Design the piece that grips one end of a 30 mm toothed belt and ties it to a moving slide against 1,150 N. Measured up from the beam's underside and across from the belt's centre, the belt lies between 71.35 and 73.05 mm with its teeth downward, in a beam channel 37 mm wide whose floor is at 63 mm and rim at 76 mm; above 78 mm the slide offers a pocket 28.3 mm wide, up to 101 mm. A loose toothed plate, 30 mm wide and 7.35 mm high, lies under the belt with its flat underside at 66 mm and end hooks 37 mm apart reaching 2 mm lower, and a 1.5 mm plate presses on the belt's back. An M8 screw along the belt, 85 mm up, tensions it, and two M6 screws 24 mm apart come from the side at 95 mm; the yearly need is 1,200.

Everything but the screw holes is constant along the belt, so I extrude the section in 6063-T6 and saw it to 36 mm. Belt grooves run across that direction and can't be extruded, which is why the toothed plate stays separate.

The lower part is 35 mm wide and starts at 64 mm, leaving 1 mm to the channel's sides and floor. Its window is 31.2 mm wide and 9.3 mm high: the 7.35 mm plate passes through raised, then drops so that its hooks hold the 2 mm floor. Two M4 set screws from above press the belt down into the teeth.

A 28 mm boss rises into the slide's pocket. The M8 screw passes through a 9 mm hole, and the M6 screws thread into the boss. At 5 N·m each gives about 4.2 kN, so with a friction of 0.15 the pair would hold 1,250 N in line with the screws. But the belt pulls 23 mm lower: each screw then takes 0.5 of the load along the belt and 23/24 = 0.96 across it, 1.08 in all, so friction alone holds only 625 / 1.08 = 580 N, half the need. The tension screw must therefore carry the belt and stay tight after the M6 screws are locked. Its head stops the clamp's outer end, and 1,150 N is only 31 MPa in an M8. That leaves the pair a tilt of 1,150 N × 13 mm = 15 N·m, which 2 × 625 N × 12 mm just holds; the pocket's roof, 0.1 mm above the boss, stops it too.

The part in build123d (millimetres):

```python
"""Belt clamp."""

from build123d import *

CLEAR = {4: 4.5, 5: 5.5, 6: 6.6, 8: 9}
CLAMP_L = 36
TENSION_Z = 85
CLAMP_W = 35
CLAMP_BOSS_W = 28
CLAMP_WINDOW_W = 31.2
CLAMP_Z = (64, 66, 75.3, 77.4, 100.9)           # underside, window floor and roof, shoulder, top
CLAMP_SCREW_Y = 9
CLAMP_SCREW_WAY = 9
LOCK_X = 12
LOCK_Z = 95
DOWN = (0, 0, -1)
BELOW = (Align.CENTER, Align.CENTER, Align.MAX)


def corners(w, h):
    return [(a * w / 2, b * h / 2) for a, b in ((-1, -1), (1, -1), (1, 1), (-1, 1))]


def seat(point, way):
    """The place of a screw or hole whose mouth is at point and which runs along way."""
    return Location(Plane(point, z_dir=-Vector(way)))


def holes(mouths, way, *steps):
    """Stepped holes; each step is (diameter, depth)."""
    with Locations(*[seat(p, way) for p in mouths]):
        for d, depth in steps:
            Cylinder(d / 2, depth, align=BELOW, mode=Mode.SUBTRACT)


def outline(points, plane=Plane.XY, voids=()):
    """A sketch from corner points; a third number is the corner's radius."""
    def face(pts):
        with BuildSketch() as one:
            with BuildLine():
                Polyline(*[p[:2] for p in pts], close=True)
            make_face()
            for r in {p[2] for p in pts if len(p) > 2}:
                spots = [Vector(p[:2]) for p in pts if p[2:] == (r,)]
                fillet([v for v in one.vertices() if any((Vector(v) - s).length < 1e-6 for s in spots)], r)
        return one.sketch

    rim, rooms = face(points), [face(v) for v in voids]
    with BuildSketch(plane) as sketch:
        add(rim)
        for room in rooms:
            add(room, mode=Mode.SUBTRACT)
    return sketch.sketch


def belt_clamp_section():
    under, floor, roof, shoulder, top = CLAMP_Z
    half = [(CLAMP_W / 2, under, 0.5), (CLAMP_W / 2, shoulder, 0.5), (CLAMP_BOSS_W / 2, shoulder), (CLAMP_BOSS_W / 2, top, 0.5)]
    return half + [(-p[0], *p[1:]) for p in half[::-1]], [[(y, (floor + roof) / 2 + z) for y, z in corners(CLAMP_WINDOW_W, roof - floor)]]


rim, rooms = belt_clamp_section()
with BuildPart() as clamp:
    extrude(outline(rim, Plane.YZ, rooms), CLAMP_L / 2, both=True)
    holes([(CLAMP_L / 2, 0, TENSION_Z)], (-1, 0, 0), (CLEAR[8], CLAMP_L))
    holes([(0, side * CLAMP_SCREW_Y, CLAMP_Z[4]) for side in (-1, 1)], DOWN, (CLEAR[4], CLAMP_SCREW_WAY), (4, CLAMP_Z[4] - CLAMP_Z[2]))
    holes([(side * LOCK_X, -CLAMP_BOSS_W / 2, LOCK_Z) for side in (-1, 1)], (0, 1, 0), (6, CLAMP_BOSS_W))

result = clamp.part
```
